This part is the floor and front frame of a dark imaging cabinet; it carries everything, up to 25 kg, on four feet. Heights are from the bench, widths from the midline (right negative), depths from the frame's front face.

- Floor underside at 8. Chamber walls: inner faces ±165.5, flanges out to ±181.
- Mouth: passes a table 311 wide over its slides' screw tips; a sealing lip, 314.5 x 222.5 inside, surrounds it, centred at height 140.
- Optics deck: seat at 348.5, M3 at ±60, depth 9.5.
- Housing: screws ±172 at 365; 5 mm pegs ±175 at 17.5; 12 mm square lugs pass at ±174 to ±187, height 30.
- Hinges, M4: +175 at 47.5, 78.5, 207.5, 238.5.
- At -174: catch (30 x 8) at 151, switch (9.4) at 106, M5 x 0.5 sensor at 276.
- Slide carriers: M3 at ±140.7, depths 52.5 and 182.5, adjustable sideways.
- Rear panel: M3 at 0 and ±130, depth 248.5.

Light-tight, indoors, wet samples; 600 a year.

Floor and front frame come from one blank of 1.5 mm DC01 steel, laser cut and bent. The fold between them leaves no joint under the mouth where light could enter, and it keeps the mouth square to the floor that carries the table.

The sheet is 362 mm wide, to match the walls' flanges. The mouth is 312 x 220 mm: 1 mm wider than the table that must pass, which leaves 0.5 mm a side, and just inside the sealing lip.

At the top the middle of the frame folds back as a flange that seats the deck at 348.5 mm, with two clinch nuts for its screws. Outside the chamber walls two ears run on up to 372 mm, because the housing's screws are at 365.

The carriers' holes are slots 5.4 mm long across the cabinet, so each slide can be set 1 mm either way before it is tightened. Open notches in the frame's edges let the housing's lugs pass. The sensor's M5 x 0.5 hole is drilled and tapped; the other holes are cut in the flat with the outline.

CAD program (OpenSCAD, mm):

```openscad
// Base. x runs back from 37.5 mm ahead of the frame's front face, y to the left from the midline, z up from the bench.

$fn = 96;
eps = 0.01;

SIDES = [-1, 1];
M3_CLEAR = 3.4;
M4_CLEAR = 4.5;
TAPPING_CLEAR = 3.9;
CLINCH_M3 = 4.2;
M5 = 5;
M5_CLEAR = 5.5;
HALF = 190;
WALL = 3.5;
JAMB = 34;
LUG_Z = 30;
T = 1.5;
FLOOR = 8;
ROOF = 350;
FRAME = JAMB + WALL;
CHAMBER_Y = 165.5;
FLANGE_Y = 181;
PANEL_X = 297;
MOUTH_Y = 156;
MOUTH_Z = [30, 250];
DECK_GAP = 1.5;
EAVES = ROOF - DECK_GAP;
HINGE_Y = 188;
HINGE_Z = [63, 223];
HINGE_SCREW = [-13, 15.5];
LATCH_Y = -174;
CATCH_Z = 151;
PEG_Z = 106;
GUARD_Z = 276;
PAN_Y = 139;
SLIDE_WIDE = 12.7;
SLIDE_X = 155;

// A rectangle from the origin, rounded at the origin only.
module one_round(size, r) {
    hull() {
        translate([r, r]) circle(r);
        translate([r, 0]) square([size.x - r, size.y]);
        translate([0, r]) square([size.x, size.y - r]);
    }
}

// The section of a sheet with one bend, at an inner radius of one thickness.
module bent(size) {
    difference() {
        one_round(size, 2 * T);
        translate([T, T]) one_round(size, T);
    }
}

// Extrudes an XZ section to both sides of the middle.
module across(half) {
    rotate([90, 0, 0]) linear_extrude(2 * half, center = true) children();
}

// A hole through the front frame.
module frame_bore(y, z, d) {
    translate([FRAME - eps, y, z]) rotate([0, 90, 0]) cylinder(d = d, h = T + 2 * eps);
}

// A hole through a level sheet whose underside is at z.
module level_bore(x, y, z, d) {
    translate([x, y, z - eps]) cylinder(d = d, h = T + 2 * eps);
}

// Holes for the housing's pegs and the hinge screws, and notches that the lugs pass.
module frame_holes() {
    for (s = SIDES) {
        frame_bore(s * 175, 17.5, M5_CLEAR);
        translate([0, s > 0 ? 173 : -HALF, LUG_Z - 7]) cube([FRAME + 2 * T, HALF - 173, 14]);
    }
    for (z = HINGE_Z, s = SIDES)
        frame_bore(HINGE_Y + HINGE_SCREW[0], z + s * HINGE_SCREW[1], M4_CLEAR);
}

module mouth() {
    rotate([90, 0, 90]) linear_extrude(FRAME + T + eps)
        offset(r = 2) offset(delta = -2)
            translate([-MOUTH_Y, MOUTH_Z[0]]) square([2 * MOUTH_Y, MOUTH_Z[1] - MOUTH_Z[0]]);
}

// The floor and the front frame, bent from one blank.
module base() {
    difference() {
        union() {
            difference() {
                across(FLANGE_Y)
                    translate([FRAME, FLOOR]) bent([PANEL_X - 3 - FRAME, 372 - FLOOR]);
                translate([0, -CHAMBER_Y - T, EAVES - 5]) cube([50, 2 * (CHAMBER_Y + T), 60]);
            }
            across(CHAMBER_Y - 0.5)
                translate([FRAME, EAVES]) mirror([0, 1]) bent([16, 10]);
        }
        mouth();
        translate([0, LATCH_Y - 4, CATCH_Z - 15]) cube([50, 8, 30]);
        frame_bore(LATCH_Y, PEG_Z, 9.5);
        for (s = SIDES) frame_bore(s * 172, 365, TAPPING_CLEAR);
        frame_bore(LATCH_Y, GUARD_Z, M5);
        frame_holes();
        for (y = [-130, 0, 130]) level_bore(286, y, FLOOR, M3_CLEAR);
        for (s = SIDES) level_bore(47, s * 60, EAVES - T, CLINCH_M3);
        // slots, to set the slides' width
        for (i = SIDES, s = SIDES)
            hull() for (e = SIDES)
                level_bore(SLIDE_X + i * 65, s * (PAN_Y + SLIDE_WIDE - 11) + e, FLOOR, M3_CLEAR);
    }
}

base();
```
